The main switch of a mobile robot sits behind a small port in its rear cover. This part holds the switch there, hanging from the steel deck above.

Requirements, measured from the switch's axis:
- The deck's flat underside is 63 mm above the axis. The deck is 3 mm mild steel and is coated after all joining is done.
- The switch has a 16 mm threaded barrel, an 18 mm round head in front and a nut 18 mm across flats behind. It must sit square to a vertical face.
- A hard thumb push on the button puts 100 N along the axis, and the part must not yield.
- Indoor use, out of sight behind the cover.
- 250 a year.

The thumb decides the thickness. A plate hanging 63 mm below the deck sees 100 × 63 = 6,300 N mm at its top edge. With 2 mm corner radii, 28 mm of the 32 mm width meets the deck there. At 3 mm thick that gives 150 MPa, which S235 takes. At 2 mm it would be 340 MPa and the tab would bend.

Mild steel welds straight to the deck and is coated with it, so the part is a flat laser-cut blank with no bends or screws. The hole is 16.2 mm for the barrel. The plate ends 16 mm below the axis, half its width, so metal shows all round the nut, whose corners reach 10.4 mm.

The model, in FreeCAD:

```python
"""Main switch tab, drawn in its place on the robot: x points to the robot's right, y forward, and z up from the floor.

The switch's axis lies at z = 178. It faces the rear, turned 21 degrees toward the robot's left.
"""

import math
import FreeCAD as App
import Part
from FreeCAD import Vector


def sin(degrees):
    return math.sin(math.radians(degrees))


def cos(degrees):
    return math.cos(math.radians(degrees))


SERVICE_PORT_Z = 178
PLATE = 3
BASE_Z = 241
MAIN_AT = (-177.5, -234.2)
MAIN_TURN = 21
MAIN_TAB_W = 32
MAIN_HOLE = 16.2

MAIN_SWITCH = App.Placement(
    Vector(*MAIN_AT, SERVICE_PORT_Z),
    App.Rotation(
        Vector(cos(MAIN_TURN), -sin(MAIN_TURN), 0),
        Vector(0, 0, 1),
        Vector(-sin(MAIN_TURN), -cos(MAIN_TURN), 0),
        "ZXY",
    ),
)

tab = Part.makeBox(
    MAIN_TAB_W,
    BASE_Z - SERVICE_PORT_Z + MAIN_TAB_W / 2,
    PLATE,
    Vector(-MAIN_TAB_W / 2, -MAIN_TAB_W / 2, -PLATE),
)
tab = tab.makeFillet(2, [e for e in tab.Edges if abs(e.Length - PLATE) < 1e-6])
tab = tab.cut(Part.makeCylinder(MAIN_HOLE / 2, PLATE + 2, Vector(0, 0, -PLATE - 1)))

result = tab.transformed(MAIN_SWITCH.toMatrix())
Part.show(result)
```
